Inside a solenoid's cable plug, one metal piece joins the cable's earth wire to the earth blade on the coil. It carries current only in a fault. Heights are from the top face of the plastic carrier that holds it.

- Carrier: a pocket 13.5 mm deep, 5 x 1 mm at its mouth and 4.76 mm wide at its floor, crossed by a 7 x 1.4 mm slot for the blade. The piece is pushed in from above and must stay put when the plug is pulled off.
- Blade: tinned brass, 0.8 mm thick and 6.3 mm wide. It enters through the pocket's floor, on its centreline, and ends 5.2 mm below the top face. Its thickness lies along the pocket's 5 mm side.
- Wire: up to 1.5 mm², held under a 6 mm square clamp plate by an M3 x 4 screw at 0.4 Nm. The screw lies level, 3.3 mm above the top face.
- Room: the plug's wall is 3.3 mm from the pocket's centreline, its roof 10.3 mm above the top face.
- Make 20,000 a year, to be plugged and unplugged at each coil change.

One flat strip can do all three jobs: grip the blade, hold itself in the carrier and take the terminal screw. I stamp it from 0.6 mm brass in a progressive die and tin it to match the blade.

- **Fork:** the tines stand 0.5 mm apart, so the 0.8 mm blade spreads each by 0.15 mm. A 1.7 mm mouth leads the blade in, and the slot runs 2.2 mm past its tip.
- **Tines:** they taper from 1.2 mm at the root to 0.7 mm, which spreads the bending along them. I estimate 4 N each, to be measured. The root then sees 4 × 8.75 / (0.6 × 1.2² / 6) = 240 MPa, so the strip should be half-hard, with a yield of about 360 MPa.
- **Tips:** they end 0.3 mm above the pocket's floor, and their outer corners are bevelled by 0.2 mm over 2.7 mm. Full-length, square tines would touch the floor just as the shoulders seat. The blade would also swing each tip out by about 0.21 mm, to 4.4 + 2 × 0.21 = 4.82 mm across, where the pocket is 4.76 mm. Rubbing there would raise the 4 N. Now the tightest place is the top of the bevel: the spread tines measure 4.4 + 2 × 0.12 = 4.64 mm there, in a pocket 4.82 mm wide, which leaves 0.09 mm a side.
- **Hold:** barbs 5.2 mm across bite into the 5 mm pocket. Shoulders 6 mm across rest on the carrier's top face.
- **Terminal:** the plate is 6 mm square, like the clamp plate. Sheet alone would give the M3 thread 0.6 / 0.5 = 1.2 turns; a 0.8 mm drawn collar on the back makes it 2.8.
- **Torque:** the barbs and shoulders can't hold the plate against the screw's 0.4 Nm. Between one shoulder and the far barb, 5.4 mm apart, that is 400 / 5.4 = 74 N. The shoulder bears on only 0.4 × 0.6 = 0.24 mm², so the carrier's plastic would see about 310 MPa, several times what it can take. The piece would twist and bend its tines against the pocket. So whenever the screw is turned, the plate is held by its two upright edges, 6 mm apart, in narrow pliers, with the jaws down on the carrier's top face. Over the plate's 6 mm height, a squeeze of 400 / 6 = 67 N stops it turning, and hand pliers give more. The carrier must be out of the plug for this, as the plug's wall would leave the outer jaw only 3.3 - 3 = 0.3 mm. The carrier's middle post stands 3.1 mm from the inner edge, so the jaws must be under 3 mm thick. The plug's wiring instructions must say all this, since a twisted fork may grip the earth blade badly.

CAD program (OpenSCAD, mm):

```openscad
// Earth contact, lying flat: y runs up from the floor of its pocket, so the
// carrier's top face is at y = 13.5. CARRIER_H, CONTACT_Z and TERMINAL_Z are
// heights from the rim of the plug's housing, 15 mm below that face.

$fn = 96;

CARRIER_H = 15;
CONTACT_Z = 1.5;
TERMINAL_Z = 18.3;
CONTACT_W = 4.4;
CONTACT_T = 0.6;
CONTACT_L = 19.5;
BARB_W = 5.2;
BARB_Y = 12;
FORK_L = 10.5;
FORK_W = 2;
FORK_GAP = 0.5;
FORK_MOUTH = 1.7;
TIP_Y = 0.3;      // the tips' room above the pocket's floor
TIP_BEVEL = 0.2;  // room for the tips to swing out when the blade spreads them
TERMINAL_D = 3;
COLLAR_H = 0.8;
CLAMP_W = 6;  // hold the plate by these edges whenever the screw is turned
eps = 0.01;

// A cylinder on the z axis.
module rod(d, z0, z1) {
    translate([0, 0, z0])
        cylinder(d = d, h = z1 - z0);
}

// A closed outline from its right half.
function both_sides(half) =
    concat(half, [for (i = [len(half) - 1 : -1 : 0]) [-half[i][0], half[i][1]]]);

// Two tapered tines with a lead-in and bevelled tips, a barb on each edge, and the terminal's plate.
module contact_outline() {
    edge = CONTACT_W / 2;
    shoulder = CARRIER_H - CONTACT_Z;
    polygon(both_sides([
        [FORK_W / 2, FORK_L],
        [FORK_W / 2 + 0.5, 3],
        [FORK_GAP / 2, 2],
        [FORK_GAP / 2, 1.5],
        [FORK_MOUTH / 2, TIP_Y],
        [edge - TIP_BEVEL, TIP_Y],
        [edge, 3],
        [edge, FORK_L],
        [BARB_W / 2, BARB_Y],
        [BARB_W / 2, shoulder],
        [CLAMP_W / 2, shoulder],
        [CLAMP_W / 2, CONTACT_L]
    ]));
}

difference() {
    union() {
        linear_extrude(CONTACT_T)
            contact_outline();
        translate([0, TERMINAL_Z - CONTACT_Z, 0])
            rod(TERMINAL_D + CONTACT_T, CONTACT_T / 2, CONTACT_T + COLLAR_H);
    }
    translate([0, TERMINAL_Z - CONTACT_Z, 0])
        rod(TERMINAL_D, -eps, CONTACT_T + COLLAR_H + eps);
}
```
